On a robot's hand, a gripper sits on an upright that is screwed to the edge of an 8 mm plate. Under side load the upright rocks on that narrow edge. Brace the corner between them.

Take the corner where the plate's rear face meets the upright's inner face, at 90°. The upright is 10 mm thick and runs on for 17 mm behind the plate. Its own screws lie 4 mm ahead of the plate's rear face. The worst load is 50 N at the finger tips, 70 mm ahead of those screws, square to the upright. Screw heads may be sunk into both neighbours, from their far sides. The hand counts against the robot's payload, so keep it light. One per robot, 400 a year.

The load rocks the upright with 50 × 70 = 3,500 N mm. A screw 12 mm behind the plate is 16 mm from the upright's own screws, so it sees about 220 N, which an M3 holds easily.

The brace is a small triangle, 24 mm along the plate and 17 mm along the upright, as far as the upright goes. Its long side is cut straight and its tips are blunt. I laser it from 6 mm 6061-T6, then drill and tap the two edges, tumble and anodise it.

Six millimetres leaves 1.5 mm of metal on each side of an M3 thread in the edge. One screw comes through the plate, 15.5 mm from the corner, and one through the upright, 12 mm from it. The two blind holes end short of each other and of the sloping side.

The model, in FreeCAD:

```python
"""Gusset."""

import FreeCAD as App
import Part
from FreeCAD import Vector
from math import radians, tan

X, Y, Z = Vector(1, 0, 0), Vector(0, 1, 0), Vector(0, 0, 1)
PITCH = {3: 0.5, 4: 0.7, 5: 0.8, 6: 1, 8: 1.25, 10: 1.5}

GUSSET, GUSSET_THICK = [(0, 0), (24, 0), (24, 3), (3, 17), (0, 17)], 6
# point on the joint face, way to the head, m, length, grip
GUSSET_BOLTS = [
    (Vector(15.5, 0, GUSSET_THICK / 2), -Y, 3, 10, 5),
    (Vector(0, 12, GUSSET_THICK / 2), -X, 3, 10, 5),
]


def prism(points, height, r):
    """A polygon extruded along Z, with rounded corners."""
    corners = [Vector(x, y, 0) for x, y in points]
    solid = Part.Face(Part.makePolygon(corners + corners[:1])).extrude(Z * height)
    upright = [e for e in solid.Edges if e.BoundBox.ZLength > height / 2]
    return solid.makeFillet(r, upright)


def tapped(point, way, m, length, grip):
    """Blind holes end in a 140 degree point."""
    r, core = m / 2, (m - PITCH[m]) / 2
    depth = length - grip + 1.6 * PITCH[m]
    drilled = depth + 1.6 * PITCH[m]
    profile = [
        (0, 0),
        (r, 0),
        (r, -depth),
        (core, -depth),
        (core, -drilled),
        (0, -drilled - core * tan(radians(20))),
        (0, 0),
    ]
    section = Part.Face(Part.makePolygon([Vector(x, 0, z) for x, z in profile]))
    tool = section.revolve(Vector(0, 0, 0), Z, 360)
    tool.Placement = App.Placement(point, App.Rotation(Z, way))
    return tool


gusset = prism(GUSSET, GUSSET_THICK, 1)
for bolt in GUSSET_BOLTS:
    gusset = gusset.cut(tapped(*bolt))

result = gusset
Part.show(result)
```
